- Carries 120 A from a cable clamp to a fixed contact in a contactor.
- Datum: axis of its fixing screw, at the strap's underside. "Out" is toward the cable.
- Fixing: one M3.5 screw, 6 mm long, from beneath through 2.6 mm of plastic. An arc plate hangs 5.9 mm above the datum, and the screw must stay clear of it.
- Keyway in the housing: 10.6 mm wide, about 6.5 mm in.
- Contact tip: 9 mm across, brazed on top, 8 mm in.
- Cable clamp: a ring 15.2 mm long, centred 15.1 mm out, with an opening 10.6 mm wide. It threads on from the inner end and mustn't slide off outwards. A screw presses stranded wire on the strap with about 2,350 N.
- Housing front: 24.6 mm out. Beyond it a 9.1 mm wide tab is riveted on, 5.5 mm below the datum, with a 3 mm rivet. The rivet's inner head, 5.3 mm across and 1.8 mm high, stands in a recess in the housing front, 6.5 mm wide and 1.3 mm deep.
- Next pole 26.7 mm away, 9.5 mm of air needed.
- 300,000 a year.

I want at least 20 mm² of copper at the weakest place, which is the screw hole. The clamp and keyway allow a neck of 10.2 mm, so 3.04 mm strip leaves (10.2 - 3.5) x 3.04 = 20.4 mm².

The hole is tapped in the strap itself, five turns of thread. The screw's head then stays below, and its point stands only 0.4 mm above the copper, well under the arc plate.

The outer end bends down in front of the housing to carry the tab. It widens to 13.2 mm there, and these shoulders stop the clamp from coming off. The next pole's strap is still 13.5 mm away. The bend has a 2.5 mm inside radius, and the leg below is long enough for the rivet's head to lie flat behind it.

Ten V-grooves, 0.3 mm deep, are coined where the wire is pressed, to grip the strands. The strap is blanked, then bent, coined and pierced in a second die, and last drilled and tapped.

The part in CadQuery (millimetres):

```python
"""Strap. Its origin is under the screw hole."""

import cadquery as cq

LEDGE = 71.2
PLAY = 0.2
TERMINAL_SCREW_D = 3.5
RIVET_HOLE = 3.1
TAB_Z = 67.6
LUG_Y = -38.6
LUG_Z = LEDGE + PLAY
LUG_FLOOR = 1.7
STRAP_T, STRAP_W, STRAP_END_W, STRAP_FACE, STRAP_BOTTOM = 3.04, 10.2, 13.2, -52, 62.4
STRAP_R, STRAP_SHOULDER = 2.5, -48  # the least radius that this strip takes
STRAP_SCREW_Y = -23.5
STRAP_TAIL = -10
SERRATIONS, SERRATION_PITCH, SERRATION_L, SERRATION_W, SERRATION_H = 10, 1.2, 7.6, 0.7, 0.3
STRAP_Z = LUG_Z + LUG_FLOOR


def grooves(y, z, count, pitch, length, width, depth):
    """V-grooves along x, which are coined into a wire seat about this y and z."""
    groove = (
        cq.Workplane("XY")
        .polyline([(0, -depth), (width / 2, 0), (-width / 2, 0)])
        .close()
        .extrude(length / 2, both=True)
        .val()
    )
    return (
        cq.Workplane("YZ", origin=(0, y, z))
        .rarray(pitch, 1, count, 1)
        .eachpoint(lambda loc: groove.moved(loc), useLocalCoordinates=True)
    )


def serrations():
    return grooves(LUG_Y - STRAP_SCREW_Y, STRAP_T, SERRATIONS, SERRATION_PITCH, SERRATION_L, SERRATION_W, SERRATION_H)


face, bottom, tail = STRAP_FACE - STRAP_SCREW_Y, STRAP_BOTTOM - STRAP_Z, STRAP_TAIL - STRAP_SCREW_Y
strap = (
    cq.Workplane("YZ")
    .moveTo(tail, 0)
    .lineTo(face + STRAP_T + STRAP_R, 0)
    .tangentArcPoint((-STRAP_R, -STRAP_R))
    .lineTo(face + STRAP_T, bottom)
    .lineTo(face, bottom)
    .lineTo(face, -STRAP_R)
    .tangentArcPoint((STRAP_R + STRAP_T, STRAP_R + STRAP_T))
    .lineTo(tail, STRAP_T)
    .close()
    .extrude(STRAP_END_W / 2, both=True)
)
# The neck passes through the lug; its shoulders stand in the bend
strap = strap.cut(
    cq.Workplane("XY")
    .pushPoints([(s * (STRAP_W + STRAP_END_W) / 2, STRAP_SHOULDER - STRAP_SCREW_Y) for s in (-1, 1)])
    .box(STRAP_END_W, 60, 60, centered=(True, False, True))
)
strap = strap.edges("|Y and <Z").fillet(2.2)
strap = strap.edges("|Z and >Y").fillet(2)
strap = strap.cut(serrations())
strap = strap.cut(cq.Workplane("XY").circle(TERMINAL_SCREW_D / 2).extrude(STRAP_T))  # tapped
strap = strap.cut(
    cq.Workplane("XZ", origin=(0, face, TAB_Z - STRAP_Z)).circle(RIVET_HOLE / 2).extrude(-STRAP_T)
)

result = strap
```
